Under the 1.5 mm sheet floor of a small humanoid's chest, 130 × 100 mm, this part stiffens the floor where two hip-turning servos hang from it. From the middle of the floor (x sideways, y rearward), the servo axes are at x ±34, y 0; each flange is 35.6 mm wide with its corners bevelled 4.5 mm at 45°, runs from y −12 to 38.6, and has M2.5 threads 4 mm deep at ±15 mm from its axis, y −6 and 28, with a raised middle 22 mm wide. The floor's loom openings at (±24, −33) carry edging 28 × 21 mm outside, its air openings between the servos are 22 × 24 mm at (0, 29) and (0, −9), and a gyro bracket hangs below by M3 screws at (0, −30) and (0, 10). Each servo can stall at 3.4 N m about its axis and pass on a tilting moment as large; three parts are needed a year.

The floor sheet alone would flex under a 3.4 N m tilting moment, so I back it with a 5 mm plate of 6061-T6, 116 × 96 mm. Milling suits it because it needs pockets as well as holes.

- Each servo sits 2.2 mm deep in a pocket with 0.3 mm play all round. The screws clamp it. If it slips, they bear in their 2.7 mm holes after 0.1 mm, and the pocket catches it only if they bend or shear.
- That leaves 2.8 mm of plate and 1.5 mm of floor under the screw head. An M2.5 × 8 screw then has 3.7 mm in the servo's 4 mm thread.
- Windows 23 mm wide clear the servos' raised middles, and two more between the servos match the floor's air openings.
- The loom openings are 29 × 22 mm, 0.5 mm clear of the edging.
- Two M3 threads on the centre line take the gyro bracket.

All features are cut from the servo side; the second set-up only faces the plate to thickness.

The part in CadQuery (millimetres):

```python
"""Hip plate."""

import cadquery as cq

CLEAR = {2: 2.2, 2.5: 2.7, 3: 3.3, 4: 4.3}
LEAD_IN = 0.5  # the chamfer round every opening in the face toward the servos
SMALL_WIDTH, SMALL_NOSE, SMALL_TAIL = 35.6, 12, 38.6  # RX28
SMALL_ROW, SMALL_HOLES = 15, (6, -11, -28)
HIP_X = 34
YAW_SCREWS = [(s * SMALL_ROW, -y) for s in (-1, 1) for y in SMALL_HOLES[::2]]
HIP_PLATE, HIP_PLATE_CORNER = (116, 96, 5), 4
HIP_SEAT, HIP_SEAT_PLAY = 2.2, 0.3  # each yaw servo sits in a pocket of the hip plate
GROMMET_HOLE, GROMMETS = (26, 19, 5), [(-24, -33), (24, -33)]  # the floor's loom openings, before their edging is fitted
AIR_WINDOWS = [(s * HIP_X, 11, 23, 42) for s in (-1, 1)] + [(0, 29, 22, 24), (0, -9, 22, 24)]  # x, y, width, length
HIP_WINDOWS = AIR_WINDOWS + [(x, y, GROMMET_HOLE[0] + 3, GROMMET_HOLE[1] + 3) for x, y in GROMMETS]
WINDOW_CORNER = 3.5
GYRO_SCREWS = (-30, 10)


def rounded_plate(wide, long, thick, corner):
    return cq.Workplane("XY").box(wide, long, thick, centered=(True, True, False)).edges("|Z").fillet(corner)


def windows(part, rows, depth):
    for x, y, wide, long in rows:
        part = part.cut(rounded_plate(wide, long, depth, WINDOW_CORNER).translate((x, y, 0)))
    return part


def rims(part):
    """The edges of the openings in a piece's lowest face."""
    return [edge for wire in part.faces("<Z").val().innerWires() for edge in wire.Edges()]


HIP_PLATE_HOLES = [(s * HIP_X + x, y) for s in (-1, 1) for x, y in YAW_SCREWS]
HIP_PLATE_TAPS = [(0, y) for y in GYRO_SCREWS]
HIP_SEATS = [(s * HIP_X, (SMALL_TAIL - SMALL_NOSE) / 2, SMALL_WIDTH + 2 * HIP_SEAT_PLAY, SMALL_TAIL + SMALL_NOSE + 2 * HIP_SEAT_PLAY) for s in (-1, 1)]

plate = rounded_plate(*HIP_PLATE, HIP_PLATE_CORNER)
plate = windows(plate, HIP_WINDOWS, HIP_PLATE[2])
plate = windows(plate, HIP_SEATS, HIP_SEAT)
plate = plate.newObject(rims(plate)).chamfer(LEAD_IN)
plate = (
    plate.faces(">Z").workplane(origin=(0, 0, 0))
    .pushPoints(HIP_PLATE_HOLES)
    .hole(CLEAR[2.5])
    .faces(">Z").workplane(origin=(0, 0, 0))
    .pushPoints(HIP_PLATE_TAPS)
    .hole(3)
)

result = plate
```
